On a robot's castor suspension, a coil spring presses a swinging arm down. Design the fixed core that holds the spring in line, backs it, and backs the rubber stop. Heights are from the top of the post on which it stands.

- Post: 16 across, bored 5.5, above an M5 thread in the chassis.
- Arm: a 2 mm sheet, lying from 8 to 10 at rest, with a 10.5 x 11.5 hole. It moves 8 down and 6 up there, and shifts sideways by up to 1.
- Rubber stop: a tube 16 outside, 8 bore, 10 long, meeting the arm after its 6 mm of rise.
- Spring: 21 outside, 17.8 inside, between the arm and a seat at 49, pushing with 15 N.

Indoor use, some dust. Two go into each robot, so 4,000 a year.

Everything here is round and on one axis, so the guide is turned from 6061 bar in one chucking.

From the post up to 26 it is a neck of 8.5. This stays clear of the arm's hole as the arm shifts, and the 8 mm bore of the rubber grips it. At 26 the neck steps out to 16, which backs the rubber over its whole face and leaves the arm its 6 mm of rise. The same 16 guides the spring with 0.9 mm of room all round. A head of 22 x 3, from 49 to 52, seats the coils.

A 5.5 bore takes one long M5 screw through guide and post into the chassis. The neck is the weak section: 33 mm² carry a screw pull of 4 kN at about 120 MPa, under half of the alloy's yield.

CAD program (build123d, mm):

```python
"""Spring guide. The step over its neck backs the buffer, and its head seats the spring."""

from build123d import *

SHEET = 2
DROOP = 8
BUMP = 6
GUIDE_NECK = 8.5
GUIDE_D = 16
GUIDE_HEAD = 22
GUIDE_HEAD_T = 3
BUFFER_L = 10
SPRING_L = 39
GUIDE_STEP, GUIDE_L = DROOP + SHEET + BUMP + BUFFER_L, DROOP + SHEET + SPRING_L + GUIDE_HEAD_T
CLEAR = {3: 3.4, 4: 4.5, 5: 5.5}  # ISO 273 medium


def turned(*profile):
    """A solid of revolution about Z through (radius, z)."""
    with BuildPart(mode=Mode.PRIVATE) as part:
        with BuildSketch(Plane.XZ):
            with BuildLine():
                Polyline(profile, close=True)
            make_face()
        revolve(axis=Axis.Z)
    return part.part


head = GUIDE_L - GUIDE_HEAD_T
with BuildPart() as guide:
    add(turned((0, 0), (GUIDE_NECK / 2, 0), (GUIDE_NECK / 2, GUIDE_STEP), (GUIDE_D / 2, GUIDE_STEP), (GUIDE_D / 2, head),
               (GUIDE_HEAD / 2, head), (GUIDE_HEAD / 2, GUIDE_L), (0, GUIDE_L)))
    Hole(CLEAR[5] / 2)

result = guide.part
```
